A push handle swings 150° on two fixed spindles, one on each side of a robot, and each must be lockable from inside. Distances are from the outer face of the 3 mm steel frame plate, which has a 20 mm hole and six M5 threads on a 38 mm circle. The handle's hub has a 25 mm bore from 61 to 68 mm, and a 31 mm recess from 48 to 61. A wave washer, 1.8 mm high as fitted, and a DIN 471 circlip hold it. A 6 mm cross pin, midway between two screws, locks the hub at 57.7 mm and frees it 8 mm further in. It rides on an 11.8 mm plunger, pushed out by an 11 mm spring that is 26 mm long between 21 and 47 mm. The body shell leaves a 50 mm hole round the spindle. Each lock takes 46 N m; 4,000 spindles a year.

The spindle is bearing, lock housing and fixing at once, and nearly all of it is round, so it is turned from bar. Stainless 303 cuts freely and needs no plating that would upset the sliding fits.

A 19.8 mm pilot centres it in the plate. The 47 mm flange carries the torque by friction: six M5 screws at about 5 kN, with a friction of 0.12 on a 19 mm radius, hold 68 N m against 46.

The body is 28 mm across and passes into the hub's recess. It steps down to a 24.94 mm journal, whose shoulder stops the hub. The circlip's groove lies beyond the washer.

A blind 12 mm bore, open at the outer end, takes spring and plunger. The pin slides in a milled cross slot, 6.05 mm wide, whose ends are its stops. Even at the recess's edge, 15.5 mm from the axis, the pin's end carries no more than 3 kN. The 8 mm walls beside the bore see about 80 MPa of bearing pressure from it.

The part in OpenSCAD (millimetres):

```openscad
// Handle spindle. A pilot centres it in the frame plate (the cheek), its flange takes the handle's torque by friction, and the lock pin slides in its cross slot.
//
// Z points outward from the robot's middle; the plate's outer face is at z = 163.04.

$fn = 96;

HANDLE_Y = 238;
BUTTON_STROKE = 8;
LOCK_PIN_Y = 220.7;
SPINDLE_END = 236;
SPINDLE_FLOOR = 184;
SPINDLE_FLANGE_D = 47;
SPINDLE_FLANGE_T = 4;
SPINDLE_PILOT = 20;
LOCK_SLOT = 6.05;
WAVE_H = 1.8;
PLATE = 3.04;
CHEEK_Y = 160;
eps = 0.01;

SPINDLE_BOLTS = [38, [0:60:300]];  // circle diameter, angles

// A boss, pin or hole along the z axis.
module rod(d, start, end) {
    translate([0, 0, start])
        cylinder(d = d, h = end - start);
}

module ring(outer, bore, start, end) {
    difference() {
        rod(outer, start, end);
        rod(bore, start - eps, end + eps);
    }
}

module bolt_circle(d, angles) {
    for (a = angles)
        rotate([0, 0, a])
            translate([d / 2, 0, 0])
                children();
}

KNUCKLE_WEB = [-14, -7];
JOURNAL_D = 25;
SPINDLE_D = 28;
PLUNGER_D = 12;
SPINDLE_FOOT = CHEEK_Y + PLATE;
CIRCLIP_Y = HANDLE_Y + KNUCKLE_WEB[1] + WAVE_H;
SPINDLE = [
    [JOURNAL_D / 2 - 0.53, SPINDLE_END],
    [JOURNAL_D / 2 - 0.03, SPINDLE_END - 0.5],
    [JOURNAL_D / 2 - 0.03, HANDLE_Y + KNUCKLE_WEB[0] - 0.1],
    [SPINDLE_D / 2, HANDLE_Y + KNUCKLE_WEB[0] - 0.1],
    [SPINDLE_D / 2, SPINDLE_FOOT + SPINDLE_FLANGE_T],
    [SPINDLE_FLANGE_D / 2, SPINDLE_FOOT + SPINDLE_FLANGE_T],
    [SPINDLE_FLANGE_D / 2, SPINDLE_FOOT],
    [SPINDLE_PILOT / 2 - 0.1, SPINDLE_FOOT],
    [SPINDLE_PILOT / 2 - 0.1, CHEEK_Y + 0.5],
    [SPINDLE_PILOT / 2 - 0.6, CHEEK_Y]
];

// Revolves an outside profile, closed along the axis.
module shaft(profile) {
    rotate_extrude()
        polygon(concat(
            [[0, profile[0][1]]],
            profile,
            [[0, profile[len(profile) - 1][1]]]
        ));
}

module lock_slot() {
    hull()
        for (z = [LOCK_PIN_Y - BUTTON_STROKE, LOCK_PIN_Y])
            translate([0, 0, z])
                rotate([90, 0, 0])
                    cylinder(d = LOCK_SLOT, h = 2 * SPINDLE_D, center = true);
}

difference() {
    shaft(SPINDLE);
    ring(30, 23.9, CIRCLIP_Y - 0.05, CIRCLIP_Y + 1.25);  // DIN 471 groove
    rod(PLUNGER_D, SPINDLE_FLOOR, SPINDLE_END + eps);
    lock_slot();
    bolt_circle(SPINDLE_BOLTS[0], SPINDLE_BOLTS[1])
        rod(5.3, SPINDLE_FOOT - eps, SPINDLE_FOOT + SPINDLE_FLANGE_T + eps);
}
```
